- Front wall of a bench control box, carrying its touchscreen and stop button. Positions are from its centre, seen from the front.
- It is clamped between the box's sides and a front frame of 280 x 126 mm with 8 mm cut corners. The frame's window is 248 x 110 mm. M4 screws pass through at x = ±131, y = ±44.
- Touchscreen: centred at (-44, 1), body 114 x 76 mm, rim 132 x 86 mm, M3 inserts on 124 x 66 mm. The screws come from behind.
- Stop button: 19 mm body with a 23 mm collar, at (100, -31).
- It needs its own earth connection, hidden by the frame. The right side's flange is notched for it from x = 124 to 134, 24 mm high about y = 0.
- Pressed by fingers many times a day. Indoor use.
- 50 a year.

With the box's sides behind it and a frame in front, the panel can be a flat sheet with no folds. At 50 a year, laser cutting makes the outline and every opening in one go, from 1.5 mm 5052.

The outline follows the frame, 280 x 126 mm with its cut corners, so the same four screws clamp both through 4.5 mm holes.

The touchscreen's opening is 115 x 77 mm, 0.5 mm clear all round. The screen's rim overlaps it by at least 4.5 mm and hides the four 3.4 mm screw holes, which keep 2.8 mm of metal to the opening. The button's hole is 19.2 mm.

A 4 mm hole at (128, 0) takes a pressed-in earth stud. There it lies behind the frame, outside the window, and its 8 mm washer fits the notch in the side's flange. The sheet is painted, with the land round the stud masked so that the washer meets bare metal.

CAD program (build123d, mm):

```python
"""Front panel."""

from build123d import *

SIDES = (-1, 1)
ON_BASE = (Align.CENTER, Align.CENTER, Align.MIN)
UNDER = (Align.CENTER, Align.CENTER, Align.MAX)
CLEAR = {3: 3.4, 4: 4.5, 5: 5.5, 6: 6.6}
SHEET = 1.5
CASE_W = 280
CASE_H = 126
CASE_CHAMFER = 8
PORT_IN, PORT_H = 9, 44
PORTS = [(i * (CASE_W / 2 - PORT_IN), j * PORT_H) for i in SIDES for j in SIDES]
PANEL_AT = (-44, 1)
PANEL_BODY = (114, 76, 28)
PANEL_HOLES = (124, 66)
BUTTON_AT = (100, -31)
BUTTON_HOLE = 19.2
STUD = (4, 10)
FRONT_EARTH = (CASE_W / 2 - 12, 0)  # behind the bezel
PANEL_SPOTS = [(i * PANEL_HOLES[0] / 2, j * PANEL_HOLES[1] / 2) for i in SIDES for j in SIDES]


def holes(places, d, depth=None):
    """Plain holes, from each place down its z; through, if no depth is given."""
    with Locations(*places):
        if depth:
            Cylinder(d / 2, depth, align=UNDER, mode=Mode.SUBTRACT)
        else:
            Hole(d / 2)


def case_outline():
    with BuildSketch() as face:
        Rectangle(CASE_W, CASE_H)
        chamfer(face.vertices(), CASE_CHAMFER)
    return face.sketch


with BuildPart() as panel:
    extrude(case_outline(), SHEET)
    holes(PORTS, CLEAR[4])
    holes([BUTTON_AT], BUTTON_HOLE)
    holes([FRONT_EARTH], STUD[0])
    holes([(PANEL_AT[0] + x, PANEL_AT[1] + y) for x, y in PANEL_SPOTS], CLEAR[3])
    with Locations(PANEL_AT):
        Box(PANEL_BODY[0] + 1, PANEL_BODY[1] + 1, SHEET, align=ON_BASE, mode=Mode.SUBTRACT)

result = panel.part
```
